A tilting body hangs in the fork of a robot's wrist. A gear unit holds one side; this part carries the other, and lets a cable through. It is fixed to the fork.

Depths are measured inward from the fork's outer face.

- Fork: 90 mm bore from 0 to 9 mm; four M6 threads on a 106 mm circle.
- Lip seal in the body for a 90 mm shaft, 14 to 22 mm.
- Ball bearing in the body, 80 × 110 × 16, at 23 to 39 mm. A 1 mm shim ring, 80 × 88, lies against the outer side of its inner ring.
- A cable sleeve 60 mm across turns through the middle.
- Outside the fork, cables leave 9.4 mm of height.
- Load: about 10 kN radially. Motion: ±130° at 120°/s.
- The body, with bearing and seal, is in place first; this part goes in last, from outside.
- 500 a year.

Since it goes in last, every diameter must shrink toward the inner end, and the bearing must slide on. That makes a stepped sleeve, turned from C45 tube, with its flange drilled in a jig.

The journal is 79.98 mm, a sliding fit in the 80 mm bearing, so no force passes through the balls when it is pushed home. A shoulder at 22 mm depth meets the shim, which takes up the tolerances along the axis. Behind it the diameter is 89.96 mm. That one surface serves the lip and centres the part in the fork.

The 64 mm bore leaves 2 mm round the cable sleeve. The journal's wall is still 8 mm: 10 kN at 9 mm from the shoulder is 90 Nm, or about 3 MPa. At the fork's bore, 22 mm from the load, it is 220 Nm on the 89.96 mm section, or about 4 MPa. The flange, 120 mm across and 6 mm thick, stays under the cables with button-head screws. The bore is flared at the outside where the cable leaves.

CAD program (build123d, mm):

```python
"""Trunnion. Its axis is Y, which points out of the fork; y = 0 is the wrist's centre, and the fork's outer face lies at y = 114."""

import math
from dataclasses import dataclass, replace
from build123d import *

CUT = Mode.SUBTRACT
ASIDE = Mode.PRIVATE
PITCH = {3: 0.5, 4: 0.7, 5: 0.8, 6: 1, 8: 1.25, 10: 1.5, 12: 1.75, 16: 2, 20: 2.5, 24: 3}
CLEARANCE = {3: 3.4, 4: 4.5, 5: 5.5, 6: 6.6, 8: 9, 10: 11, 12: 13.5, 16: 17.5, 24: 25}
HEAD = {3: 5.5, 4: 7, 5: 8.5, 6: 10, 8: 13, 10: 16, 12: 18, 16: 24, 24: 36}  # ISO 4762
CENTRE = (0, 0)


def spot(way, at, level):
    """The point that lies at a level along an axis; at gives the two other coordinates in their order."""
    point = list(at)
    point.insert("XYZ".index(way[-1]), level)
    return Vector(*point)


def sense(way):
    return -1 if way[0] == "-" else 1


def heading(way):
    return spot(way, CENTRE, sense(way))


def polar(radius, angle, about=CENTRE):
    return about[0] + radius * math.cos(math.radians(angle)), about[1] + radius * math.sin(math.radians(angle))


def bolt_circle(d, count, first=0, about=CENTRE):
    return [polar(d / 2, first + 360 * k / count, about) for k in range(count)]


@dataclass(frozen=True)
class Holes:
    """Like holes that start at a level, on a face that looks toward way."""

    way: str
    at: list
    level: float
    kind: str  # tap, clear, drill or ream
    size: float
    depth: float
    through: bool = False
    sink: float = 0  # height of the counterbore above the level
    sink_d: float = 0
    fine: float = 0  # pitch, if not coarse

    @property
    def pitch(self):
        return self.fine or PITCH[self.size]

    @property
    def d(self):
        return CLEARANCE[self.size] if self.kind == "clear" else self.size

    @property
    def drill_d(self):
        return round(self.d - (self.pitch if self.kind == "tap" else 0.2 if self.kind == "ream" else 0), 2)

    @property
    def drill_depth(self):
        return self.depth + (0 if self.through else 2.5 * self.pitch if self.kind == "tap" else 0.6 if self.kind == "ream" else 0)

    @property
    def counterbore(self):
        return self.sink_d or math.ceil(HEAD[self.size]) + 2

    def passing(self, level, depth, sink=0):
        """The clearance holes of the piece that is screwed down on these threads."""
        return replace(self, kind="clear", level=level, depth=depth, through=True, sink=sink, sink_d=0)


def corners(points):
    """An outline through corners (u, v) or (u, v, radius): for each, where its arc starts, passes and ends."""
    path = []
    for before, here, after in zip(points[-1:] + points[:-1], points, points[1:] + points[:1]):
        p = complex(*here[:2])
        if len(here) == 2:
            path.append((p, None, p))
            continue
        a, b = ((q - p) / abs(q - p) for q in (complex(*before[:2]), complex(*after[:2])))
        half = math.acos((a * b.conjugate()).real) / 2
        leg = here[2] / math.tan(half)
        path.append((p + a * leg, p + (a + b) / abs(a + b) * here[2] * (1 / math.sin(half) - 1), p + b * leg))
    return path


def sketch(axis, path, level):
    point = lambda p: spot(axis, (p.real, p.imag), level)
    lines = []
    for (start, middle, end), (following, _, _) in zip(path, path[1:] + path[:1]):
        if middle is not None:
            lines.append(Edge.make_three_point_arc(point(start), point(middle), point(end)))
        if abs(following - end) > 1e-6:
            lines.append(Edge.make_line(point(end), point(following)))
    return Face(Wire(lines))


def spun(axis, profile, at=(CENTRE,), mode=Mode.ADD):
    """Revolves a profile of (radius, level) or (radius, level, fillet) about an axis, at each place."""
    solid = Solid.revolve(sketch("Y", corners(profile), 0), 360, Axis.Z)
    solids = [solid.moved(Plane(spot(axis, place, 0), z_dir=heading(axis)).location) for place in at]
    if mode != ASIDE:
        add(solids, mode=mode)
    return solids[0]


def drill(*patterns):
    for h in patterns:
        r, core = h.d / 2, h.drill_d / 2
        profile = [(0, h.sink), (h.counterbore / 2, h.sink), (h.counterbore / 2, 0), (r, 0)] if h.sink else [(0, 1), (r, 1)]
        if h.through:
            profile += [(r, -h.depth - 1), (0, -h.depth - 1)]
        else:
            profile += [*{"tap": [(r, -h.depth), (core, -h.depth)], "ream": [(r, -h.drill_depth)]}.get(h.kind, []), (core, -h.drill_depth), (0, -h.drill_depth - 0.6 * core)]
        spun(h.way[-1], [(radius, h.level + sense(h.way) * z) for radius, z in profile], h.at, CUT)


FOREARM = 887
SHIM = 1  # what is left of a shim of 2 when all sizes are nominal; it is peeled in leaves of 0.025
WRIST_CENTRE = (FOREARM, 0)
FORK_HALF = 105
CABLE_RIM = 114
TRUNNION_THREADS = Holes("+Y", bolt_circle(106, 4, 45, WRIST_CENTRE), CABLE_RIM, "tap", 6, CABLE_RIM - FORK_HALF, True)
TRUNNION_END = 75
TRUNNION_BEARING = TRUNNION_END + 16
TRUNNION_JOURNAL = 39.99  # radius; 80 g6, so that it slides into the bearing with no force on the balls
TRUNNION_PROFILE = [(32, TRUNNION_END), (39, TRUNNION_END), (TRUNNION_JOURNAL, TRUNNION_END + 1), (TRUNNION_JOURNAL, TRUNNION_BEARING + SHIM), (44, TRUNNION_BEARING + SHIM), (44.98, TRUNNION_BEARING + 3),
                    (44.98, CABLE_RIM), (60, CABLE_RIM), (60, CABLE_RIM + 6), (38, CABLE_RIM + 6), (32, CABLE_RIM)]
TRUNNION_HOLES = TRUNNION_THREADS.passing(CABLE_RIM + 6, 6)


def turned(axis, profile, *holes):
    with BuildPart() as piece:
        spun(axis, profile)
        drill(*holes)
    return piece.part


TRUNNION_OWN_HOLES = replace(TRUNNION_HOLES, at=[(x - FOREARM, z) for x, z in TRUNNION_HOLES.at])

result = turned('Y', TRUNNION_PROFILE, TRUNNION_OWN_HOLES)
```
